This is the lower torso of a toy car that folds up into a dinosaur. We need 200,000 a year. Positions are in mm from the rear axle with the car level: x to the tail, y from the middle, z up.

- Front frame: turns 80° on a 3.0 pin at x −37, z 8.5, between bosses at y ±16.5. A spring 5.4 across surrounds the pin.
- Open stop: a frame end 16 wide presses up at z −1, x −27.5 to −24.2, with 102 N when a child puts 15 N on the tail.
- Folded stop: frame shoulders at z 4.4, x −52 to −48.6, beyond y ±14.2.
- Latch hook: 4 wide, at x −51.8 to −48.9. Its barb reaches x −53.3 at z 0.7 and pulls with 3 N, or with about 70 N when a child bends the latched car with 15 N at the nose.
- Gearbox: 15.2 wide, 12 deep below the axle, with 5.0 axle tubes.
- 2.0 pins: tail (19.9, 35), tail catch (−24.2, 20). Arm hubs of 4.05: (−60.3, 11.4).
- Arm keys: 1.9 to 4.3 from the hub's axis and 85° long, reaching in to y ±9.9. Their slots stop the arms after 83°.
- Through the floor: the tail catch's foot, 3.8 thick, swings between x −26.9 and −22.7. A 0.8 leg of the spring sweeps from x −45.5 to −28.4 at y 5.4.
- Upper bodies: sit at z 14, with 2.3 screws from below at (−50.5, ±12), (−19.5, ±11.8) and (16.8, ±11.8).

Nearly everything in the torso bears on this piece, so it is one open-topped tray. At 200,000 a year that means injection-moulded ABS with 1.4 mm walls. The cavity leaves downward, and side cores form the cross holes.

The fold pin runs in 3.15 mm holes. With 102 N on the stop and 15 N from the hand, each wall takes about 59 N on 3.0 × 1.1 mm, or 18 MPa. The belly is flat where the frame's end lands, and about 41 mm² carries the 102 N at 2.5 MPa.

The window for the hook starts at x −52, so the barb bites 1.3 mm. At 70 N that is 13 MPa on 4.0 × 1.3 mm. The 1.4 mm floor ahead of the window only tilts by 23° at x −54, and isn't held until it turns up into the chest at x −56.3. That is 3.65 mm from the pull, so over some 11.3 mm of width it bends at about 69 MPa. ABS breaks at some 65 MPa in bending, so the edge as drawn can break. It must get three ribs on the inside, at y 0 and ±2, each 1 mm thick and 2 mm high, from x −53.7 to the chest's front wall. They clear the barb by 0.4 mm. The bare floor then takes the pull 1.05 mm from the ribs, over some 6.1 mm of width, at about 37 MPa, and the ribbed floor bends at about 33 MPa. Behind the window the floor drops to z −13.6 as a tub for the gearbox. Two saddle ribs hold the spring in line while its pin goes in.

The tail's pin sits 21 mm above the joint face, so its two ribs are braced to the rear screw towers. The towers are hollow from below and hide the screw heads.

The model, in CadQuery:

```python
"""Chassis."""

import math
import cadquery as cq

WALL = 1.4
DRAFT, RIB_DRAFT = 1, 0.6
FAR = 130  # beyond every piece
PIN_TIGHT = 1.97
PIN_FREE = 2.2
FOLD_FREE = 3.15
LEAD_IN = 0.3  # at the mouths of pin holes
SCREW_FREE = 2.5
SCREW_WELL = 4.9
TOWER_D = 7.4
SEAT = 1.3
FOLD_X, FOLD_Z = 37, 8.5  # the fold pin: from either axle, and above them
SHOULDER = (-60.3, 11.4)
TAIL_PIVOT = (19.9, 35)
CATCH_PIVOT = (-24.2, 20)
ARM_Y = 14.2
ARM_SWING = 83
FLOOR_Z = -5.8
YOKE_TOP = [(3.85, FLOOR_Z + WALL - 0.1), (3.95, -1.4), (8.6, -1.4), (12.9, 1), (14.2, 4.4), (17.6, 4.4)]  # y and z; the folded chest lands on its shoulders
HOOK_Y = 2
SEAM_Z, BELLY_Z, TORSO_Y = 14, -1, 16.3
CHASSIS = [
    [(-58.5, 5, 4.6), (-60, 8.3, 5.6), (-66, 7, 10.2), (-73.3, 5.2, 16)],
    [(-56.3, 6, 0), (-57, 10.3, 2.5), (-60.5, 11.5, 8.5), (-62.8, 11.7, 16)],
    [(-54, 7, BELLY_Z), (-54.5, 11, 2), (-55, 11.6, 8.5), (-55.2, 11.8, 16)],
    [(-50, 8.5, BELLY_Z), (-50, 12.3, 1.5), (-52, 15.3, 10), (-53.6, TORSO_Y, 16)],
    [(-42, 9, BELLY_Z), (-42, 14, 0.8), (-42, 16.1, 5), (-42, TORSO_Y, 16)],
    [(-22, 9, BELLY_Z), (-22, 14, 0.8), (-22, 16.1, 5), (-22, TORSO_Y, 16)],
    [(-13, 9, -13.6), (-13, 14, -11.7), (-13, 15.9, -6), (-13, TORSO_Y, 16)],  # the gearbox tub
    [(7, 9, -13.6), (7, 14, -11.7), (7, 15.9, -6), (7, TORSO_Y, 16)],
    [(23.4, 9, 0), (23.4, 14, 1.5), (23.5, 16.1, 5.5), (23.7, TORSO_Y, 16)],
]
BREASTPLATE, BREASTPLATE_Z = [(-58.2, 6.3), (-56.7, 7.3), (-55, 7.3)], 0.7  # a raised band under the chest, and its level underside
BACK_SCREW, BODY_SCREWS = (-50.5, 12), [(-19.5, 11.8), (16.8, 11.8)]  # those of the rear body
LATCH_WINDOW, FOOT_WINDOW, LEG_SLOT = (-52, -41.3), (-26.98, -22.3), (-46.5, -27)
SADDLE_X, SADDLE_Y, SADDLE_DROP = 3.3, (1.7, 2.9), 1.6  # two ribs that line the main spring up with the fold pin
CATCH_RIB_Y, CATCH_BOSS_Y, TOWER_Y, TOWER_TOP, TOWER_EYE_R = (6.2, 7.8), 4.6, (2.3, 3.9), 31.4, 2.8
TOWER_BRACE = [(0, -9), (12, -9), (12, SEAM_Z), (8.8, SEAM_Z), (4, 23), (0, 23)]  # y and z; ties the tail's tower to the screw towers
KEY_R, KEY_ANGLE, KEY_END = (1.9, 4.3), 85, 4.3  # a curved key behind the shoulder runs in a slot of the chest
JOURNAL_FREE = 4.2
JOURNAL_Y = 6.2
SHOULDER_PAD = [(-64.7, 15), (-64.6, 9.6), (-61, 9), (-58.5, 9.6), (-58.4, 15)]  # the slot's front end
CATCH_T = 3.8
MODULE = 0.5
WHEEL_TEETH = 39
PINION_TEETH = 9
CENTRES = MODULE * (WHEEL_TEETH + PINION_TEETH) / 2
MIDDLE_ANGLE, FLYWHEEL_ANGLE = 135, 75  # the three shafts stand in an even triangle
CASE_R, CASE_WALL, CASE_Y, TUBE_D = 10.55, 1.3, 6.3, 5
EAR_D = 4.2
EAR_PLACES = (0.35, 0.5, 0.5)  # along the case's sides; the rear ear stands low, clear of the tail's tower
MAIN_WIRE = 0.8
MAIN_R = 2.3
SMALL_WIRE = 0.4
SMALL_R = 1.6


def polar(radius, angle, about=(0, 0)):
    return (about[0] + radius * math.cos(math.radians(angle)), about[1] + radius * math.sin(math.radians(angle)))


MIDDLE, FLYWHEEL = polar(CENTRES, MIDDLE_ANGLE), polar(CENTRES, FLYWHEEL_ANGLE)
SHAFTS = [(0, 0), FLYWHEEL, MIDDLE]
EAR_ANGLES = [FLYWHEEL_ANGLE - 90 + 120 * k for k in range(3)]
CASE_EARS = [polar(CASE_R + CASE_WALL + EAR_D / 2, angle, (p[0] + (q[0] - p[0]) * share, p[1] + (q[1] - p[1]) * share)) for angle, share, p, q in zip(EAR_ANGLES, EAR_PLACES, SHAFTS, SHAFTS[1:] + SHAFTS[:1])]


def box(x0, x1, y0, y1):
    return [(x0, y0), (x1, y0), (x1, y1), (x0, y1)]


def doubled(half):
    """A whole outline or row from its half on the +y side, which runs from the middle outward."""
    return [(p[0], -p[1], *p[2:]) for p in half[::-1]] + list(half)


def grown(outline, by):
    """The outline with every side moved outward."""
    points = [cq.Vector(p[0], p[1], 0) for p in outline]
    sense = math.copysign(1, sum(a.cross(b).z for a, b in zip(points, points[1:] + points[:1])))
    ways = [(b - a).cross(cq.Vector(0, 0, sense)).normalized() for a, b in zip(points, points[1:] + points[:1])]
    return [(p + (m + n) * (by / (1 + m.dot(n)))).toTuple()[:2] for p, m, n in zip(points, ways[-1:] + ways, ways)]


def pad(outline, z0, z1, draft=DRAFT):
    """A prism along z that has the outline at z0 and narrows toward z1."""
    levels = ((z0, 0), (z1, -abs(z1 - z0) * math.tan(math.radians(draft))))
    sections = [cq.Wire.makePolygon([cq.Vector(x, y, z) for x, y in grown(outline, by)], close=True) for z, by in levels]
    return cq.Solid.makeLoft(sections, True)


def crosswise(outline, x0, x1):
    """An end view (y, z) drawn along from x0 to x1."""
    return cq.Workplane("YZ", origin=(x0, 0, 0)).polyline(outline).close().extrude(x1 - x0).val()


def plate(profile, y0, y1, root=None):
    """A side profile (x, z) drawn across from y0 to y1. With root, both flanks lean in from that height."""
    slab = cq.Workplane("XZ", origin=(0, y0, 0)).polyline(profile).close().extrude(y0 - y1).val()
    if root is None:
        return slab
    tip = max((z for _, z in profile), key=lambda z: abs(z - root))
    lean = math.copysign(math.tan(math.radians(RIB_DRAFT)), tip - root)
    heights = [2 * root - tip, tip + (tip - root) / 4]
    flanks = [(y0 + lean * (z - root), z) for z in heights] + [(y1 - lean * (z - root), z) for z in heights[::-1]]
    return slab.intersect(crosswise(flanks, -FAR, FAR))


def peg(at, d, z0, z1, draft=DRAFT):
    """A round boss or hole along z, d across at z0, that narrows toward z1."""
    height, foot, way = abs(z1 - z0), cq.Vector(*at, z0), cq.Vector(0, 0, z1 - z0)
    if draft:
        return cq.Solid.makeCone(d / 2, d / 2 - height * math.tan(math.radians(draft)), height, foot, way)
    return cq.Solid.makeCylinder(d / 2, height, foot, way)


def rod(at, d, y0, y1):
    """A round bar or hole across, through the point (x, z)."""
    return cq.Solid.makeCylinder(d / 2, abs(y1 - y0), cq.Vector(at[0], y0, at[1]), cq.Vector(0, y1 - y0, 0))


def pin_hole(at, d, mouth):
    """One half of a hole across, with a lead-in where it leaves its wall at y = mouth."""
    wide = d / 2 + LEAD_IN + 0.1
    return (
        cq.Workplane("XY", origin=(at[0], 0, at[1]))
        .polyline([(0, 0), (d / 2, 0), (d / 2, mouth - LEAD_IN), (wide, mouth + 0.1), (wide, FAR / 2), (0, FAR / 2)])
        .close()
        .revolve(360, (0, 0, 0), (0, 1, 0))
        .val()
    )


def lug(at, radius, foot):
    """A side profile that rises from the points of foot to a many-sided eye about at."""
    return [*foot, *(polar(radius, angle, at) for angle in range(10, 171, 32))]


def over(z):
    return pad(box(-FAR, FAR, -FAR, FAR), z, FAR, 0)


def together(shapes):
    return cq.Workplane("XY").newObject(list(shapes))


def pair(*shapes):
    return together(side for shape in shapes for side in (shape, shape.mirror("XZ")))


def stretches(lines, blends):
    """The straight runs and the blends along a set of polylines, each as the shares that its poles take of the corners."""
    count = len(lines[0])
    steps = [sum(math.dist(line[k], line[k + 1]) for line in lines) / len(lines) for k in range(count - 1)]
    blends, out, last = [0, *blends, 0], [], {0: 1}
    for k, step in enumerate(steps):
        start, end = (min(b / step, 0.5) for b in blends[k : k + 2])
        if start + end > 0.9:
            start = end = 0.5
        if start:
            out.append([last, {k: 1}, {k: 1 - start, k + 1: start}])
        last = {k: end, k + 1: 1 - end}
        if start + end < 1:
            out.append([{k: 1 - start, k + 1: start}, last])
    return out


def flattened(row):
    """An end row moved along x into one plane."""
    points = [cq.Vector(*p) for p in row]
    middle = sum(points, cq.Vector()) * (1 / len(points))
    normal = sum(((a - middle).cross(b - middle) for a, b in zip(points, points[1:] + points[:1])), cq.Vector())
    return [(p.x - (p - middle).dot(normal) / normal.x, p.y, p.z) for p in points]


def patch(net):
    """A Bezier face from its net of poles, two or three each way."""
    if len(net) == 3 and len(net[0]) == 2:
        net = [list(column) for column in zip(*net)]
    face = cq.Face.makeRuledSurface(cq.Edge.makeBezier(net[0]), cq.Edge.makeBezier(net[-1]))
    if len(net) == 2:
        return face
    bounds, surface = face._uvBounds(), face._geomAdaptor()
    surface.IncreaseDegree(2, 2)
    for i, poles in enumerate(net, 1):
        for j, pole in enumerate(poles, 1):
            surface.SetPole(i, j, pole.toPnt())
    return face.trim(*bounds)


def faceted(rows, along, across):
    """A body lofted through rows of corners, flat at both ends and between its first and last corners.
    along and across: how far the crease at each inner row and at each inner corner is blended; 0 leaves it sharp, and a large blend gives a flowing curve."""
    plain = [flattened(rows[0]), *rows[1:-1], flattened(rows[-1])]
    rows = [[cq.Vector(*p) for p in row] for row in plain]
    lengthwise, widthwise = stretches(list(zip(*plain)), along), stretches(plain, across)
    nets = [[[[sum((rows[i][j] * (s * t) for i, s in a.items() for j, t in b.items()), cq.Vector()) for b in cross] for a in run] for cross in widthwise] for run in lengthwise]
    edge = cq.Edge.makeBezier
    shut = [cq.Edge.makeLine(rows[k][0], rows[k][-1]) for k in (0, -1)]
    ends = [cq.Face.makeFromWires(cq.Wire.assembleEdges([*(edge(net[k]) for net in nets[k]), shut[k]])) for k in (0, -1)]
    base = cq.Face.makeFromWires(cq.Wire.assembleEdges([*(edge([poles[k] for poles in strip[k]]) for strip in nets for k in (0, -1)), *shut]))
    shell = cq.Shell.makeShell([*(patch(net) for strip in nets for net in strip), *ends, base])
    return cq.Solid.makeSolid(shell).fix()


def inset(rows, wall, shut=(False, False)):
    """The rows of the room inside a wall. An end that isn't shut stays open."""
    rows = [[cq.Vector(*p) for p in row] for row in rows]
    last, width = len(rows) - 1, len(rows[0])
    facets = {(i, j): (rows[i + 1][j + 1] - rows[i][j]).cross(rows[i][j + 1] - rows[i + 1][j]) for i in range(last) for j in range(width - 1)}
    sense = -math.copysign(1, sum(n.z for n in facets.values()) * (rows[1][width // 2].z - rows[1][0].z))
    out = []
    for i, row in enumerate(rows):
        out.append([])
        for j, corner in enumerate(row):
            normals = [facets[a, b].normalized() * sense for a in (i - 1, i) for b in (j - 1, j) if (a, b) in facets]
            if i in (0, last) and shut[i > 0]:
                cap = (row[width // 2] - row[0]).cross(row[-1] - row[0]).normalized()
                normals.append(cap * math.copysign(1, cap.x * (-1 if i else 1)))
            move = cq.Vector()
            for _ in range(8):
                move = move + sum((n * (wall - n.dot(move)) for n in normals), cq.Vector()) * (1 / len(normals))
            out[-1].append((corner.x + move.x, corner.y + move.y, corner.z + move.z * (0 < j < width - 1)))
    return out


def hollow(rows, along, across, shut=(False, False), wall=WALL):
    """The outer body and the room inside it, from half rows."""
    rows, across = [doubled(row) for row in rows], across[::-1] + across
    return faceted(rows, along, across), faceted(inset(rows, wall, shut), along, across)


def sector(about, radii, start, sweep, y0, y1):
    """A part of a ring, clockwise from the angle start, drawn across from y0 to y1."""
    inner, outer = ([polar(r, start - sweep * share, about) for share in (0, 0.5, 1)] for r in radii)
    return (
        cq.Workplane("XZ", origin=(0, y0, 0))
        .moveTo(*inner[0])
        .threePointArc(inner[1], inner[2])
        .lineTo(*outer[2])
        .threePointArc(outer[1], outer[0])
        .close()
        .extrude(y0 - y1)
        .val()
    )


def arm_slot():
    """The way of the arm's key; its ends are the arm's stops."""
    return sector(SHOULDER, (KEY_R[0] - 0.25, KEY_R[1] + 0.4), 0.2, KEY_ANGLE + ARM_SWING + 0.4, ARM_Y - KEY_END - 0.3, FAR / 2)


def shoulder_arch():
    """The arm's bearing, which rises above the seam into a notch of the back."""
    r = JOURNAL_FREE / 2 + WALL
    return plate(lug(SHOULDER, r, [(SHOULDER[0] - r - 0.1, 0), (SHOULDER[0] + r + 0.1, 0)]), JOURNAL_Y + 0.05, 13, root=0)


def chassis_holes():
    holes = ((-FOLD_X, FOLD_Z), FOLD_FREE, TORSO_Y - 0.1), (TAIL_PIVOT, PIN_FREE, TOWER_Y[1]), (CATCH_PIVOT, PIN_TIGHT, CATCH_RIB_Y[1] - 0.2)
    return pair(*(pin_hole(*hole) for hole in holes), rod(SHOULDER, JOURNAL_FREE, 0, FAR / 2), arm_slot())


def chassis_skin(form):
    screws = [BACK_SCREW, *BODY_SCREWS]
    return (
        cq.Workplane(obj=form)
        .union(pad(doubled(BREASTPLATE), 6, BREASTPLATE_Z).intersect(form.translate(cq.Vector(0, 0, -0.9))))
        .union(pad(box(-32, 23.66, -9, 9), SEAM_Z + 1, 45, 0))  # stock for the ribs that stand above the rim
        .union(pair(peg(BACK_SCREW, TOWER_D + 0.4, SEAM_Z - 1, YOKE_TOP[-1][1]), plate(SHOULDER_PAD, 6, 11.65, root=SHOULDER_PAD[0][1])))
        .cut(pair(*(peg(at, SCREW_WELL + 0.5, -14, SEAM_Z - SEAT, 0.55) for at in screws)))
    )


def chassis_room(form):
    screws, leg = [BACK_SCREW, *BODY_SCREWS], SMALL_R + SMALL_WIRE / 2
    (cx, cz), (tx, tz) = CATCH_PIVOT, TAIL_PIVOT
    saddle = [(-FOLD_X - SADDLE_X, BELLY_Z), (-FOLD_X + SADDLE_X, BELLY_Z), (-FOLD_X + SADDLE_X - 0.15, FOLD_Z - SADDLE_DROP), (-FOLD_X - SADDLE_X + 0.15, FOLD_Z - SADDLE_DROP)]
    return (
        cq.Workplane(obj=form)
        .union(over(SEAM_Z))
        .cut(pair(*(peg(at, TOWER_D + 0.9, -14, SEAM_Z) for at in screws)))
        .cut(pair(plate(lug(CATCH_PIVOT, 2.7, [(cx - 3.2, -3), (cx + 3.2, -3)]), *CATCH_RIB_Y, root=-3)))
        .cut(plate(lug(CATCH_PIVOT, 2.2, [(cx - 2.4, -3), (cx + 2.4, -3)]), -CATCH_RIB_Y[0] - 0.8, 0.25 - CATCH_BOSS_Y, root=-3))  # the boss that grips the catch pin's knurl
        .cut(pair(plate(saddle, *SADDLE_Y, root=BELLY_Z).cut(rod((-FOLD_X, FOLD_Z), 2 * MAIN_R + MAIN_WIRE + 0.2, -FAR, FAR))))
        .cut(pair(pad(box(cx - 0.2, cx + 2.6, CATCH_RIB_Y[0] + 0.6, BODY_SCREWS[0][1]), -3, SEAM_Z, RIB_DRAFT)))  # ties those ribs to the screw towers
        .cut(pad(box(cx + leg - 0.15, cx + leg + 1.3, 2.6, CATCH_RIB_Y[0] + 0.5), -3, cz - 5, RIB_DRAFT))  # takes the catch spring's leg
        .cut(pair(plate(lug(TAIL_PIVOT, TOWER_EYE_R, [(tx - 3.2, -8), (tx + 3.4, -8)]), TOWER_Y[0] - 0.4, TOWER_Y[1] + 0.4, root=-8)))
        .cut(pad(box(tx + leg + 0.03, tx + 3.55, -TOWER_Y[1] + 0.5, TOWER_Y[1] - 0.5), TOWER_TOP, -3, -RIB_DRAFT))  # the tail's stop
        .cut(pair(pad(box(tx - 2.9, tx - 1.3, TOWER_Y[0] + 0.5, BODY_SCREWS[1][1]), -8, 26, RIB_DRAFT).intersect(crosswise(TOWER_BRACE, 0, FAR))))
        .cut(together(pad(box(x - 0.7, x + 0.7, -5, 5), -14, z - EAR_D / 2 - 0.05) for x, z in (CASE_EARS[0], CASE_EARS[2])))  # the gearbox rests on one each side of the axle, and so can't turn either way
        .cut(pair(pad(box(SHOULDER[0] - 6, SHOULDER[0] + 6.2, ARM_Y - KEY_END - 1.6, 13), 0, SEAM_Z, RIB_DRAFT), shoulder_arch()))  # the shoulders' bearings
        .cut(pair(pad(box(-9, 6, CASE_Y + CASE_WALL + 0.1, CASE_Y + CASE_WALL + 1.4), -14, -5)))
        .union(pair(*(peg(at, SCREW_FREE, SEAM_Z - SEAT - 0.5, SEAM_Z + 1, 0) for at in screws)))
        .union(together([rod((0, 0), TUBE_D + 0.1, -FAR, FAR), plate([(-TUBE_D / 2 - 0.05, 0), (TUBE_D / 2 + 0.05, 0), (TUBE_D / 2 + 0.4, SEAM_Z + 1), (-TUBE_D / 2 - 0.4, SEAM_Z + 1)], -FAR, FAR)]))
        .union(together(pad(box(*span, y - half, y + half), 2, BELLY_Z - 2) for span, y, half in ((LATCH_WINDOW, 0, HOOK_Y + 0.7), (FOOT_WINDOW, 0, CATCH_T / 2 + 0.3), (LEG_SLOT, 5.4, 0.9))))
    )


outside, inside = hollow(CHASSIS, [0.6, 0.5, 0.6, 1, 0.8, 3, 3], [0.6, 0.6, 0.8], (True, True))
skin = chassis_skin(outside)
room = chassis_room(inside)
holes = chassis_holes()

result = skin.cut(room).cut(holes)
```
